- Soft end stop for the piston of a 63 mm air cylinder, one at each end: 10,000 a year.
- Datum: the floor of its groove in the cap, on the cylinder's axis.
- Groove: a ring of 36 mm mean diameter, 2.5 mm deep, 9 mm wide at the mouth, with flanks at 76° that widen toward the floor. The stop must hold in it without glue.
- Piston: a flat face that first touches 3.7 mm above the datum. It must never reach the cap's face at 2.5 mm.
- Impact: 0.7 J, while air pushes on with 1,870 N at 6 bar or 3,117 N at 10 bar. The force must stay below the 10 kN preload of the piston's screw.
- Air enters outside the ring and must reach the whole piston face at once.
- Greased air, -20 to 80 °C.

The stop has 1.2 mm in which to take the blow, so it needs a tough elastomer: injection-moulded TPU of 92 Shore A.

Rubber hardly changes its volume, so a ring that filled the groove would act almost like a solid. This one has two parts. A thin foot, 0.8 mm high and 9.85 mm wide, snaps past the 9 mm mouth and holds the ring. Above it stands a narrow pad, 5.5 mm wide at the top, with about 1.5 mm free on each side at the mouth to bulge into.

I expect it to give 0.6 mm at 6 bar. The force is then 2 × (0.7 + 1,870 × 0.0006) / 0.0006 = 6.1 kN, or about 7 kN since rubber stiffens as it gives, below the limit. The 10 bar case, near 1 mm, is to be tested.

Four notches, 4 mm wide at their floors, let air across the seated ring. The pad's sloping flanks serve as draft.

CAD program (CadQuery, mm):

```python
"""Buffer. A ring with a wide, thin foot and a narrow, high pad. It stands on z = 0."""

import math
import cadquery as cq

BUFFER_R, BUFFER_W = 18, 9  # mean radius, width at the groove's mouth
BUFFER_SUNK, BUFFER_PROUD, BUFFER_FLANK, BUFFER_LAND = 2.5, 1.2, 76, 0.8
PAD_W, PAD_ROOT_W, PAD_ROOT = 5.5, 6.5, 1
BUFFER_NOTCHES, BUFFER_NOTCH_W, BUFFER_NOTCH_DRAFT = 4, 4, 10  # let air across the seated buffer
BUFFER_SLOPE = 1 / math.tan(math.radians(BUFFER_FLANK))
BUFFER_FOOT = BUFFER_W / 2 + (BUFFER_SUNK - BUFFER_LAND) * BUFFER_SLOPE  # half width


def half_section(*points):
    """A half section for revolving about Z, from (radius, z) corners."""
    return cq.Workplane("XZ").polyline(points).close()


side = [(BUFFER_FOOT, 0), (BUFFER_FOOT, BUFFER_LAND), (PAD_ROOT_W / 2, PAD_ROOT), (PAD_W / 2, BUFFER_SUNK + BUFFER_PROUD)]
buffer = half_section(
    *[(BUFFER_R + w, z) for w, z in side], *[(BUFFER_R - w, z) for w, z in reversed(side)]
).revolve(360, (0, 0, 0), (0, 1, 0))
notches = (
    cq.Workplane("XY", origin=(0, 0, BUFFER_SUNK))
    .polarArray(BUFFER_R, 90, 360, BUFFER_NOTCHES)
    .rect(2 * BUFFER_W, BUFFER_NOTCH_W)
    .extrude(BUFFER_PROUD, taper=-BUFFER_NOTCH_DRAFT)
)

result = buffer.cut(notches)
```
